Steering in yaw needs one upright surface at the tail of a 430 g flying wing. The whole surface turns, ±20°, and it pulls off by hand for packing. 300 a year, plus spares, since it breaks first.

Datum: the turning axis, at the level of the hub's top; y aft, z up. A nylon socket is glued into the surface from below: 5 mm across and 19.9 mm long on the axis, with a side lobe 2.8 mm across and 5 mm long, 2.9 mm aft. The post inside it reaches 21.5 mm up. The tail's skin lies 2 to 4 mm below the datum; round the hub a fixed boss, 10.4 mm across, rises to 0.5 mm below it.

We need at least 65 cm² of side area. Top speed is 65 km/h, or 200 Pa. The servo gives 0.025 N m continuously. Every gram here costs balance, so stay under 5 g.

Under 5 g for 65 cm² means foam. Self-skinned foam of 100 kg/m³, moulded between two halves that part on the middle plane, gives a smooth symmetric section at about 4 g, and spares cost little.

The fin is 97 mm high with about 73 cm² of side area. It is swept back so that the air's force acts roughly 16 mm behind the axis: the fin trails by itself. At full throw the force is about 200 x 0.0073 x 0.8 = 1.2 N, and the torque 0.02 N m, inside the servo's 0.025. More sweep would use that up.

The section is about 7 mm thick at the post, to house the socket. A 5.1 mm hole, 22 mm deep, clears the post's end, and a 2.9 mm hole takes the lobe. The foam beside the hole thins to about 0.65 mm at its top. The socket has to carry the load up to 19.9 mm; over the last 2.1 mm the foam in front of the hole and behind it has to. The trailing edge is 2 mm, and the root rises behind the axis.

The model, in CadQuery:

```python
"""Fin."""

import cadquery as cq

GLUE = 0.1  # bond line
FIN = [((-29, 0), (64, 0), 7.5), ((18, 79), (95.5, 90), 7)]
FIN_CAP = [((20, 82), (96.2, 92), 6.9), ((22.5, 85), (96.6, 94), 6.5), ((26.5, 88), (96.4, 96), 5.4), ((32, 90), (95, 97), 3.4)]
FIN_CROP = ((12, 0), (68, 12))  # the root is cut away along this line
FIN_EDGE, FIN_BLUNT = 2, 4.5  # trailing edge, and lower front corner
FIN_HUB_D = 8
FIN_POST_L = 21.5
FIN_KEY_Y = 2.9
FIN_SOCKET_D = 5
FIN_LOBE_D, FIN_LOBE_L = 2.8, 5  # the socket's side lobe
SIDES = (1, -1)


def mix(a, b, t):
    return a + (b - a) * t


def fin_section(nose, tail, thick):
    """A symmetric section between two points of the fin's middle plane."""
    nose, tail = cq.Vector(0, *nose), cq.Vector(0, *tail)
    flanks = [
        [
            mix(nose, tail, f) + cq.Vector(side * w, 0, 0)
            for f, w in ((0, 0), (0, 0.45 * thick), (0.2, 0.62 * thick), (0.85, 0.55 * thick), (1, FIN_EDGE / 2))
        ]
        for side in SIDES
    ]
    edges = [cq.Edge.makeBezier(poles) for poles in flanks]
    edges.append(cq.Edge.makeLine(flanks[0][-1], flanks[1][-1]))
    return cq.Wire.assembleEdges(edges)


def fin_body():
    """The fin without its holes."""
    (y0, z0), (y1, z1) = FIN_CROP
    blade = cq.Solid.makeLoft([fin_section(*row) for row in FIN], True)
    cap = cq.Solid.makeLoft([fin_section(*row) for row in [FIN[-1], *FIN_CAP]])
    root = (
        cq.Workplane("YZ")
        .polyline([(2 * y0 - y1, 2 * z0 - z1), (2 * y1 - y0, 2 * z0 - z1), (2 * y1 - y0, 2 * z1 - z0)])
        .close()
        .extrude(FIN_HUB_D, both=True)
    )
    # blunts the lower front corner
    corner = (
        cq.Workplane("YZ", origin=(0, *FIN[0][0]))
        .transformed(rotate=(0, 0, 20))
        .rect(FIN_BLUNT, FIN_BLUNT)
        .extrude(FIN_HUB_D, both=True)
    )
    return cq.Workplane(obj=blade).union(cq.Workplane(obj=cap)).cut(root).cut(corner)


def drilled(y, d, depth):
    """What a twist drill takes out above the root at y, its point included."""
    return (
        cq.Workplane("XZ", origin=(0, y, 0))
        .polyline([(0, -d), (0, depth + 0.3 * d), (d / 2, depth), (d / 2, -d)])
        .close()
        .revolve(360, (0, 0, 0), (0, 1, 0))
    )


FIN_HOLES = [(FIN_KEY_Y, FIN_LOBE_D + GLUE, FIN_LOBE_L), (0, FIN_SOCKET_D + GLUE, FIN_POST_L + 0.5)]

fin = fin_body()
for hole in FIN_HOLES:
    fin = fin.cut(drilled(*hole))

result = fin
```
